A robot's cables enter through a removable connector plate on its base. This part seals the joint between them.

Requirements, from the centre of the plate:
- The base has an opening of 176 × 106 mm with 8 mm corners.
- The plate is flat, 200 × 138 mm with 6 mm corners.
- Six M5 screws stand at x −92, 0 and +92, y ±61.
- A spacer washer, 10 mm across and 2 mm thick, sits round each screw and fixes the gap.
- Keep out dust and splashing water to IP54.
- Survive the plate being taken off for service.
- 30 a year.

The washers fix the gap at 2 mm, so the seal only has to fill it with steady pressure. A closed-cell foam sheet 3 mm thick is squeezed by a third, and takes up small unevenness in both faces without loading the screws much.

It is laser cut from sheet, which needs no tool. The outline follows the plate and the window follows the opening, which leaves a band 12 mm wide at the ends and 16 mm along the sides.

The six holes are 10 mm, to fit round the spacer washers rather than the screws. Foam trapped under a washer would spoil the fixed gap. At the two middle holes 3 mm of foam remains on each side; this is the narrowest part of the seal.

The model, in build123d:

```python
"""Connector gasket."""

from collections import namedtuple
from build123d import *

X = Vector(1, 0, 0)
Y = Vector(0, 1, 0)
Holes = namedtuple("Holes", "face points d depth kind sink", defaults=("drill", None))


def face_at(x, y, z, normal):
    return Plane((x, y, z), Y if abs(normal.X) > 0.9 else X, normal)


def grid(xs, ys):
    return [(x, y) for k, x in enumerate(xs) for y in (ys[::-1] if k % 2 else ys)]


def both(size):
    return -size, size


BAY_FACE = -214
BAY_MID = 85
BASE_PLATE = Holes(face_at(BAY_FACE, 0, BAY_MID, -X), grid((-92, 0, 92), both(61)), 5, 12, "tap")
PANEL, GASKET, GASKET_STOP, BAY_WINDOW = (200, 138, 4), 3, (5.3, 10, 2), (176, 106)  # connector plate, on foam that is squeezed by a third


def cut(*tools):
    add(list(tools), mode=Mode.SUBTRACT)


def plate(size, holes=(), d=0, corner=3):
    with BuildPart() as part:
        with BuildSketch():
            RectangleRounded(*size[:2], corner)
            if holes:
                with Locations(*holes):
                    Circle(d / 2, mode=Mode.SUBTRACT)
        extrude(amount=size[2])
    return part.part


with BuildPart() as part:
    add(plate((*PANEL[:2], GASKET), BASE_PLATE.points, GASKET_STOP[1], 6))
    cut(plate((*BAY_WINDOW, GASKET), corner=8))

result = part.part
```
